Push tubes are laid sideways into a latch through a 12 mm slot, and a small gate must then keep them in. It turns on an M4 screw; from that pivot the slot's edges lie 7 and 19 mm away along the gate, and the latch's two tips, on which a shut gate can rest, stand 5 mm outward. The near tip is 3 mm thick and ends 5 mm past the pivot, away from the slot. A finger opens it by 85° by way of a 3 mm pin, and spring washers hold it wherever it is left. It shares a recess 6.7 mm deep with a second gate that crosses it. A tube that leaves 5° askew under 445 N presses on it with about 40 N. The latch is handled with gloves and hosed down; 180 gates a year.

The tube should press the gate shut, not against its pivot. The blade therefore lies behind the tips and reaches 21 mm from the pivot, 2 mm past the slot's far edge. Its outer edge rests on both tips and the screw stays almost unloaded. Over the 12 mm slot, 40 N bends the 5 × 3 mm blade with 10 MPa.

Two gates and their washers have to fit in 6.7 mm, which sets the thickness at 3 mm. I cut the outline by laser from 304 sheet, with no bends, then tumble it so that no edge catches a glove or the tube, and passivate it.

The eye is 4.1 mm for the M4 screw. On the far side of the pivot a tail carries the press-fit hole for the finger's pin, 24.5 mm out, which gives the finger some lever over the washers' friction. The neck meets the near tip at 85° and ends the swing.

The part in CadQuery (millimetres):

```python
"""Gate."""

import math
import cadquery as cq

RUN = 0.05  # running clearance, taken off the shaft
TIGHT = 0.02
GATE_T = 3
GATE_HUB = 5
GATE_EYE = 4.1
GATE_SWING = 85
GATE_PIN = (0.5, 24.5)


def polar(radius, angle):
    return radius * math.cos(math.radians(angle)), radius * math.sin(math.radians(angle))


def plate(corners, thickness):
    """A plate with an outline of x, y and corner radius."""
    body = cq.Workplane("XY").polyline([corner[:2] for corner in corners]).close().extrude(thickness)
    for x, y, *radius in corners:
        if radius:
            body = body.edges(cq.selectors.NearestToPointSelector((x, y, thickness / 2))).fillet(radius[0])
    return body


back = [(-9, 16, 6), (-19, 10, 2)]

neck = 45 + GATE_SWING
part = plate([(0, -21, 1.5), (GATE_HUB, -21, 1), (GATE_HUB, 0), (0, 0), (*polar(10, neck), 1.5), (4, 13, 2), (2.5, 19, 6), (6, 30, 3.5), (-4, 28, 3),
              *back, (-8, -2, 3), (0, -6, 2)], GATE_T)
part = part.union(cq.Workplane("XY").circle(GATE_HUB - RUN).extrude(GATE_T))

result = (
    part.faces(">Z").workplane(origin=(0, 0, GATE_T))
    .hole(GATE_EYE)
    .pushPoints([GATE_PIN])
    .hole(3 - TIGHT)
)
```
